Design the core of a 64 mm caster wheel that houses a small generator. Zero is the tread's middle plane, outward positive, mm.

Outboard: a 608 bearing (22 x 7) from 2.8 to 9.8, its inner ring clamped against a sleeve and its outer ring 0.3 clear of a stop at 2.5, then a 22 cap. Inside: a 41 board, bored 27.4, whose outer face lies at 3.3, with four 1.5 pegs at radius 15.5 standing 1.7 beyond it, and two 0.8 solder pins, 3.8 apart at radius 19.1 midway between two lamps, standing 0.9 beyond it; the generator's steel cups, bored 24.8, their outer face at 2.5; a magnet, 24 across, ending at 1.3. Four lamps, in line with the pegs, shine outward through clear covers: plate 16.4 x 11.4 x 1.5 with its foot at radius 22.7, plug 7.08 x 4.58 x 1.5, long sides axial.

The generator enters from inboard. Then a lid of glass-filled nylon 6, 43.3 across, closes the hub for good and must stop at -7.5. Soft polyurethane goes over the outside and must not creep.

Load 500 N, 1 kN briefly. 200,000 a year.

The lid can be welded if both pieces are the same nylon, so the hub is 30% glass-filled nylon 6. Its mouth is 43.4 mm and centres the lid; below it the bore steps in to 43.0 mm, so the lid's rim melts its way down by ultrasound to a ledge at -7.5.

From that side the recess is open, 41.4 mm across, and the generator drops straight in. Four 1.6 mm holes take the pegs. The bearing's seat is moulded to size at 21.95 mm, with a 1 mm shoulder at 2.5; the tool has to be tuned for it.

Outside, the rim is crowned from 48.2 mm at the edges to 52 mm in the middle, which holds the tyre sideways. Four pockets, formed by slides, take the covers, and the polyurethane that fills them can't creep round. Twelve ribs of 1.6 mm brace the bearing's boss behind a 2.5 mm face, in place of solid nylon that would sink.

The part in FreeCAD (millimetres):

```python
"""Hub."""

import math
import FreeCAD as App
import Part
from FreeCAD import Vector

WHEEL_R = 32
WHEEL_X = 20  # middle of the caster to middle of a tread
TREAD_HALF, TREAD_RISE = 12, 14  # half axes of the tread's ellipse
FACE_Z = 10.8  # flat outer face
TREAD_R = WHEEL_R - TREAD_RISE
EDGE_ANGLE = math.degrees(math.asin(FACE_Z / TREAD_HALF))
RIM_R = TREAD_R + TREAD_RISE * math.cos(math.radians(EDGE_ANGLE))  # where tyre and hub meet
WHEEL_BEARING = (8, 22, 7)  # 608, sealed
SEAT_GRIP = 0.05  # a bearing's seat is moulded this much under size, so that the ring can settle along it
SEAT_LEAD, SHOULDER, LIP = 0.2, 1, 0.8  # flare of a seat's mouth; width and thickness of its shoulder
DRAFT, ROOT_R, RIB_T = 1, 0.8, 1.6
KNURL_HALF = 8
SHIM_T = 0.5
SHOULDER_SPAN, SHOULDER_PLAY = 7, 0.3  # the wheel's shoulders are closer than the sleeve is long, so the screw never loads the balls
SLEEVE_L = SHOULDER_SPAN + SHOULDER_PLAY
MAGNET_D = 24
CAP_D = 22
INBOARD_Z = KNURL_HALF + SHIM_T - WHEEL_X
SLEEVE_Z = INBOARD_Z + WHEEL_BEARING[2]
SHOULDER_Z = SLEEVE_Z + SHOULDER_SPAN
OUTBOARD_Z = SLEEVE_Z + SLEEVE_L
CAP_Z = OUTBOARD_Z + WHEEL_BEARING[2]
LAMPS = 4
AIR_GAP = 0.4
PEG_HOLE = 1.6
PEG_R = 15.5
PEGS = 4
PEG_L = 3
BOARD_R = 20.5
BOARD_T = 0.8
BOARD_PLAY = 0.2
CROWN_R = 26  # the tyre bonds to the smooth crown, which holds it sideways; the lamps' pockets key it
CAP_ROOM_D = CAP_D + 1
RECESS_R = BOARD_R + BOARD_PLAY  # the generator drops in from the inboard face
LID_R, LID_PLAY, LEDGE_Z = 21.65, 0.05, -7.5  # the hub's mouth centres the lid, which is welded down to a ledge
WELD_BITE, WELD_L = 0.15, 2  # ultrasonic shear joint, drawn unmelted: the rim is 0.3 larger across than a step of the hub
TRAP_L = 1.2
HUB_WALL, SEAT_BOSS_R, RIBS, PEG_BOSS_D = 2.5, 13.4, 12, 4
CUP_PLAY = 0.4  # the hub bears on the board, and keeps this gap over the outer face of the generator's cups
BOARD_Z = SHOULDER_Z + BOARD_T
WELD_R, WELD_Z = LID_R - WELD_BITE, LEDGE_Z - TRAP_L - WELD_L
POCKET_L, POCKET_W, POCKET_CORNER, POCKET_R, POCKET_DRAFT = 16.6, 11.6, 1.8, 22.7, 2
WINDOW_L, WINDOW_W, WINDOW_CORNER = 7, 4.5, 1  # through the pocket's floor
PLUG_H = 1.5  # the cover's plug is pressed into the window
SLOPE = math.tan(math.radians(DRAFT))
AXIS = Vector(0, 0, 1)
LAMP_SEATS = [
    App.Placement(Vector(), App.Rotation(AXIS, k * 360 / LAMPS))
    * App.Placement(Vector(POCKET_R, 0, 0), App.Rotation(Vector(0, 1, 0), 90))
    for k in range(LAMPS)
]


def polar(radius, angle, z=0):
    """A point at an angle in degrees."""
    return Vector(radius * math.cos(math.radians(angle)), radius * math.sin(math.radians(angle)), z)


def drafted(corners, bows, radius, height, draft):
    """A drafted block with round corners, up from z = 0.

    A corner is its centre and the angles where its arc starts and ends, anticlockwise.
    A bow is the centre and angle of a point midway along the curved side after a corner.
    """
    sections = []
    for z in (0, height):
        r = radius - z * math.tan(math.radians(draft))
        arcs = [
            [centre + polar(r, angle, z) for angle in (start, (start + end) / 2, end)]
            for centre, start, end in corners
        ]
        edges = []
        for k, arc in enumerate(arcs):
            following = arcs[(k + 1) % len(arcs)]
            edges.append(Part.Arc(*arc).toShape())
            if k in bows:
                centre, angle = bows[k]
                edges.append(Part.Arc(arc[2], centre + polar(r, angle, z), following[0]).toShape())
            else:
                edges.append(Part.LineSegment(arc[2], following[0]).toShape())
        sections.append(Part.Wire(edges))
    return Part.makeLoft(sections, True, True)


def drafted_rect(length, width, corner, height, draft):
    """A drafted block on a rounded rectangle."""
    x, y = length / 2 - corner, width / 2 - corner
    corners = [
        (Vector(x, y, 0), 0, 90),
        (Vector(-x, y, 0), 90, 180),
        (Vector(-x, -y, 0), 180, 270),
        (Vector(x, -y, 0), 270, 360),
    ]
    return drafted(corners, {}, corner, height, draft)


def ribbed_ring(inner, outer, ribs, height):
    """The hollows between two round walls and their ribs."""
    half = 180 / ribs
    near, far = inner + ROOT_R, outer - ROOT_R  # centres of the root fillets
    near_angle = half - math.degrees(math.asin((RIB_T / 2 + ROOT_R) / near))
    far_angle = half - math.degrees(math.asin((RIB_T / 2 + ROOT_R) / far))
    corners = [
        (polar(far, -far_angle), -half - 90, -far_angle),
        (polar(far, far_angle), far_angle, half + 90),
        (polar(near, near_angle), half + 90, 180 + near_angle),
        (polar(near, -near_angle), 180 - near_angle, 270 - half),
    ]
    bows = {0: (Vector(far, 0, 0), 0), 2: (Vector(near, 0, 0), 180)}
    hollow = drafted(corners, bows, ROOT_R, height, DRAFT)
    return [hollow.rotated(Vector(), AXIS, (2 * k + 1) * half) for k in range(ribs)]


def drum():
    """The hub's outside, before it is cored."""
    run, rise = RIM_R - TREAD_R, TREAD_HALF - FACE_Z
    half = math.atan2(rise, run)  # half the angle of the arc that leaves the inboard face smoothly
    radius = math.hypot(run, rise) / (2 * math.sin(half))
    top, bottom = Vector(0, 0, FACE_Z), Vector(0, 0, -TREAD_HALF)
    tread = Vector(TREAD_R, 0, -TREAD_HALF)
    middle = tread + Vector(radius * math.sin(half), 0, radius * (1 - math.cos(half)))
    inboard, outboard = Vector(RIM_R, 0, -FACE_Z), Vector(RIM_R, 0, FACE_Z)
    profile = Part.Wire([
        Part.LineSegment(top, bottom).toShape(),
        Part.LineSegment(bottom, tread).toShape(),
        Part.Arc(tread, middle, inboard).toShape(),
        Part.Arc(inboard, Vector(CROWN_R, 0, 0), outboard).toShape(),
        Part.LineSegment(outboard, top).toShape(),
    ])
    return Part.Face(profile).revolve(Vector(), AXIS, 360)


def pocket(height):
    """A lamp's pocket, from its floor outward."""
    return drafted_rect(POCKET_L, POCKET_W, POCKET_CORNER, height, -POCKET_DRAFT)


def window(depth):
    """The opening in a pocket's floor, from there inward."""
    return drafted_rect(WINDOW_L, WINDOW_W, WINDOW_CORNER, depth, DRAFT).rotated(Vector(), Vector(1, 0, 0), 180)


def at_lamps(tool):
    """A copy of the tool at each lamp's seat."""
    copies = []
    for place in LAMP_SEATS:
        copy = tool.copy()
        copy.Placement = place * tool.Placement
        copies.append(copy)
    return copies


def crown():
    """The hub's outside, with the lamps' pockets."""
    return drum().cut(at_lamps(pocket(WHEEL_R - POCKET_R)))


def shoulder(z, way, clear=0):
    """A 608 seat's floor at z, and its lip, which reaches into the armature; way points to the seat's mouth."""
    seat, nose = (WHEEL_BEARING[1] - SEAT_GRIP) / 2, MAGNET_D / 2 + AIR_GAP / 2
    return [(seat, z + way * (WHEEL_BEARING[2] - 2 * SEAT_LEAD)), (seat, z), (seat - SHOULDER, z), (seat - SHOULDER, z - way * LIP),
            (nose, z - way * LIP), (nose, z + way * clear)]


# the outboard seat and the generator's recess
core_points = [
    (0, FACE_Z), (CAP_ROOM_D / 2 + SLOPE * (FACE_Z - CAP_Z), FACE_Z), (CAP_ROOM_D / 2, CAP_Z), *shoulder(SHOULDER_Z, 1, CUP_PLAY),
    (SEAT_BOSS_R, SHOULDER_Z + CUP_PLAY), (SEAT_BOSS_R, BOARD_Z), (RECESS_R, BOARD_Z),
    (RECESS_R + SLOPE * (BOARD_Z - LEDGE_Z), LEDGE_Z), (WELD_R, LEDGE_Z), (WELD_R, WELD_Z),
    (LID_R + LID_PLAY, WELD_Z - WELD_BITE), (LID_R + LID_PLAY, -TREAD_HALF), (0, -TREAD_HALF),
    (0, FACE_Z),
]
core = Part.Face(Part.makePolygon([Vector(x, 0, z) for x, z in core_points])).revolve(Vector(), AXIS, 360)
hollows = [
    hollow.translated(Vector(0, 0, BOARD_Z))
    for hollow in ribbed_ring(SEAT_BOSS_R, RECESS_R, RIBS, FACE_Z - HUB_WALL - BOARD_Z)
]

peg_place = Vector(PEG_R, 0, BOARD_Z)
peg_boss = Part.makeCone(
    PEG_BOSS_D / 2, PEG_BOSS_D / 2 + SLOPE * (FACE_Z - BOARD_Z), FACE_Z - HUB_WALL - BOARD_Z, peg_place
)
peg_hole = Part.makeCylinder(PEG_HOLE / 2, PEG_L, peg_place)
peg_bosses = [peg_boss.rotated(Vector(), AXIS, k * 360 / PEGS) for k in range(PEGS)]
peg_holes = [peg_hole.rotated(Vector(), AXIS, k * 360 / PEGS) for k in range(PEGS)]

result = (
    crown()
    .cut(core)
    .cut(hollows)
    .fuse(peg_bosses)
    .cut(peg_holes)
    .cut(at_lamps(window(2 * PLUG_H)))
    .removeSplitter()
)
Part.show(result)
```
